Rotor core sheet, 0.5 mm thick, 110 to a motor and 330,000 a year. The core carries the magnets of an eight-pole servo motor and passes their torque to the shaft.

Everything is centred on the shaft. The shaft's seat is 45 mm in diameter, with a round-ended key 14 mm wide and 40 mm long standing 3.5 mm proud of it. Sixteen bonded arc magnets lie on the outside in two rows of eight. Their inner faces have a radius of 54.02 mm, each covers 43°, and one row is turned 7.5° against the other. They put about 0.9 T into the air gap. The core is bonded to the shaft as well as keyed.

Peak torque is 55 N m in both directions, at up to 3,000 rpm. Low inertia is welcome.

The magnets fix the outside at 108 mm and leave 0.02 mm of radius for adhesive. What remains is to make the steel no heavier than the flux needs. M400-50A sheet, stamped in a progressive die, suits 330,000 a year.

Half a pole's flux crosses the core between neighbouring magnets. That is 20 mm of magnet at 0.9 T. Eight 10 mm holes on a 74 mm circle leave 12 mm of steel outside them, which runs at 20 × 0.9 / 12 = 1.5 T. The holes save about 0.27 kg over the core.

The bore is 45.04 mm and the keyway 14.04 wide, a bonded fit. The keyway clears the key's top by 0.3 mm. If the adhesive failed, the 52 sheets along the key's straight flanks would each take 1.1 N m, or 25 MPa on the keyway's side.

The model, in FreeCAD:

```python
"""Rotor lamination."""

import FreeCAD as App
import Part
from FreeCAD import Vector
from math import cos, radians, sin

GLUE = 0.04  # play of a bonded seat
SHEET_T = 0.5
POLES = 8
CORE_D, CORE_SEAT, CORE_HOLE_D, CORE_HOLE_PCD = 108, 45, 10, 74
CORE_KEY = (14, 9, 40, 5.5)  # DIN 6885 A: width, height, length, depth in the shaft


def polar(r, angle):
    return Vector(r * cos(radians(angle)), r * sin(radians(angle)), 0)


def circle_of(r, count, first=0):
    return [polar(r, first + 360 * k / count) for k in range(count)]


def keyway_top(key, seat):
    return seat / 2 - key[3] + key[1] + 0.3


CORE_HOLES = circle_of(CORE_HOLE_PCD / 2, POLES, 180 / POLES)

lamination = Part.makeCylinder(CORE_D / 2, SHEET_T)
lamination = lamination.cut(Part.makeCylinder((CORE_SEAT + GLUE) / 2, SHEET_T))

top = keyway_top(CORE_KEY, CORE_SEAT)
width = CORE_KEY[0] + GLUE
keyway = Part.makeBox(top, width, SHEET_T, Vector(0, -width / 2, 0))
corners = [
    e for e in keyway.Edges
    if abs(e.CenterOfMass.x - top) < 1e-4 and abs(abs(e.CenterOfMass.y) - width / 2) < 1e-4
    and abs(e.CenterOfMass.z - SHEET_T / 2) < 1e-4
]
lamination = lamination.cut(keyway.makeFillet(0.25, corners))

for hole in CORE_HOLES:
    lamination = lamination.cut(Part.makeCylinder(CORE_HOLE_D / 2, SHEET_T, hole))

result = lamination.removeSplitter()
Part.show(result)
```
